Second in line after the motor of a small servo, this gear passes motion from the motor's pinion to a larger wheel. Heights are from the fixed pad that it stands on.

- Turns on a fixed steel pin, 0.8 mm across. A fixed half collar, out to radius 1.15, limits it at 1.78.
- Driver: 10 teeth, module 0.15, 1.85 over tips, 3.2 mm away, teeth from 0.75 to 2.0. Ratio 10:33.
- Driven wheel: 43 teeth, module 0.15, 6.65 over tips, 4.05 mm away on the other side, from -0.06 to 0.74. Ratio 11:43.
- Above that wheel, on the same axis, turns a pinion 2.65 across.
- Pressure angle 25 degrees. Neither centre distance can adjust itself.
- 1.7 mN m at stall and about 6,400 rpm on 4.8 V; at most 1.9 mN m, stalled on a 6 V supply.
- Greased, dry surroundings. Yearly need: 500,000.

Wheel and pinion are one acetal injection moulding, which runs on the steel pin without a bush. The bore is 0.83 mm, for 0.03 of play.

The driven wheel lies low, so the 11-tooth pinion points down and the 33-tooth wheel sits on top. The wheel is 5.08 mm across and passes the neighbouring 2.65 mm pinion by 0.19. At 1.70 mm overall the gear has 0.04 of end play above and below.

The pinion meshes over 0.70 mm. Its tooth force is 1.7 / 0.825 = 2.1 N, for an estimated root stress of 48 MPa. At the most, 1.9 / 0.825 = 2.3 N gives 54 MPa; acetal yields at 65. Since the centres can't adjust, the teeth carry the play themselves, with deeper roots.

Three gates feed the wheel evenly and help to keep it round. They lie in wells 0.2 mm deep on its top face, whose inner edges start at radius 1.17, just outside the collar that rubs there.

The model, in build123d:

```python
"""Gear 1, drawn upside down: the wheel's top face lies on z = 0 and the pinion points up."""

import math
from collections import namedtuple
from build123d import *

LEAD_IN = 0.1
Toothing = namedtuple("Toothing", "teeth shift tip_d")
Mesh = namedtuple("Mesh", "module centres pinion wheel clearance")  # clearance: modules left under the mate's tip
SHARED_CENTRES = 4.4  # the last three meshes run between the same two axes
MESHES = [
    Mesh(0.15, 3.2, Toothing(10, 0.2, 1.85), Toothing(33, -0.6, 5.08), 0.35),
    Mesh(0.15, 4.05, Toothing(11, 0.25, 2.0), Toothing(43, -0.46, 6.65), 0.3),
    Mesh(0.2, SHARED_CENTRES, Toothing(11, 0.2, 2.65), Toothing(33, -0.25, 6.85), 0.15),
    Mesh(0.25, SHARED_CENTRES, Toothing(10, 0.4, 3.15), Toothing(24, 0.2, 6.6), 0.15),
    Mesh(0.3, SHARED_CENTRES, Toothing(9, 0.25, 3.4), Toothing(20, -0.11, 6.5), 0.15),
]
PRESSURE_ANGLE = 25  # degrees
PIN_A_D = 0.8
RUN_PLAY = 0.03
END_PLAY = 0.04
RIM_GAP = 0.08
PAD_A_Z, PAD_B_Z, THRUST_LAND = 11.6, 11.5, 0.3  # heights in the servo of the pads under this gear and the driven wheel, and the width of their faces round the pins
WHEEL_T = 0.8
GEAR_2_Z = PAD_B_Z + END_PLAY
GEAR_3_Z = GEAR_2_Z + WHEEL_T + 3 * END_PLAY + RIM_GAP
GEAR_1_TOP = GEAR_3_Z + WHEEL_T
GEAR_1_H = GEAR_1_TOP - END_PLAY - PAD_A_Z
GATES, GATE_WELL_D, GATE_SINK, GATE_RIM = 3, 0.9, 0.2, 0.6  # wells that sink each wheel's gates, and their distance inside the roots
UP = (Align.CENTER, Align.CENTER, Align.MIN)


def level(z):
    return Plane.XY.offset(z)


def polar(radius, degrees):
    return radius * math.cos(math.radians(degrees)), radius * math.sin(math.radians(degrees))


def rims(part, z, radius, centres):
    """The round edges of that radius at height z, about the given centres."""
    rounds = part.edges().filter_by(GeomType.CIRCLE).filter_by(lambda e: abs(e.radius - radius) < 0.02)
    return [e for e in rounds if any((e.arc_center - Vector(x, y, z)).length < 0.01 for x, y in centres)]


def root_radius(mesh, mate):
    return mesh.centres - mate.tip_d / 2 - mesh.clearance * mesh.module


def teeth_outline(mesh, gear, mate):
    """Involute spur teeth, the first on +x; each root is one arc, tangent to both flanks."""
    module, (teeth, shift, tip_d) = mesh.module, gear
    alpha = math.radians(PRESSURE_ANGLE)
    base, tip, root = module * teeth / 2 * math.cos(alpha), tip_d / 2, root_radius(mesh, mate)
    step = 360 / teeth

    def pressure(radius):
        return math.acos(min(base / radius, 1))

    def half(radius):
        """Half the angle that a tooth covers at that radius."""
        at_base = (math.pi / 2 + 2 * shift * math.tan(alpha)) / teeth + math.tan(alpha) - alpha
        return math.degrees(at_base - math.tan(pressure(radius)) + pressure(radius))

    def bottom(radius):
        """How deep the round root lies if it leaves the flanks at that radius."""
        gap = math.radians(step / 2 - half(radius))
        return radius * (math.cos(pressure(radius)) - math.sin(gap)) / math.cos(gap + pressure(radius))

    foot = min((root + k * module / 100 for k in range(100)), key=lambda radius: abs(bottom(radius) - root))
    start = max(base, foot)
    flank = [start + (tip - start) * (k / 4) ** 1.5 for k in range(5)]
    with BuildSketch(mode=Mode.PRIVATE) as outline:
        with BuildLine():
            for k in range(teeth):
                at = k * step
                for side in (-1, 1):
                    for radii in (flank[:3], flank[2:]) if gear is mesh.pinion else (flank[::2],):
                        ThreePointArc(*(polar(r, at + side * half(r)) for r in radii))
                    if foot < base:
                        Line(polar(foot, at + side * half(base)), polar(base, at + side * half(base)))
                Line(polar(tip, at - half(tip)), polar(tip, at + half(tip)))
                ThreePointArc(polar(foot, at + half(foot)), polar(root, at + step / 2), polar(foot, at + step - half(foot)))
        make_face()
    return outline.sketch


def gate_spots(mesh):
    """Where the wheel of that mesh is gated: in a ring on its web, clear of the thrust face and the teeth."""
    return [polar(root_radius(mesh, mesh.pinion) - GATE_RIM, k * 360 / GATES) for k in range(GATES)]


def pinion_outline(mesh):
    return teeth_outline(mesh, mesh.pinion, mesh.wheel)


def wheel_outline(mesh):
    return teeth_outline(mesh, mesh.wheel, mesh.pinion)


number = 1
wheel_t = WHEEL_T
height = GEAR_1_H
axle_d = PIN_A_D
boss_below = 0.0
boss_above = 0.0

bore = (axle_d + RUN_PLAY) / 2
with BuildPart() as gear:
    extrude(wheel_outline(MESHES[number - 1]), amount=wheel_t)
    with BuildSketch(level(wheel_t)):
        add(pinion_outline(MESHES[number]))
    extrude(amount=height - wheel_t - boss_above)
    with Locations((0, 0, -boss_below)):
        if boss_below or boss_above:
            Cylinder(axle_d / 2 + THRUST_LAND, boss_below + height, align=UP)
        Cylinder(bore, boss_below + height, align=UP, mode=Mode.SUBTRACT)
    chamfer(rims(gear, -boss_below, bore, [(0, 0)]), LEAD_IN)
    with Locations(*gate_spots(MESHES[number - 1])):
        Cone(GATE_WELL_D / 2, (GATE_WELL_D - GATE_SINK) / 2, GATE_SINK, align=UP, mode=Mode.SUBTRACT)

result = gear.part
```
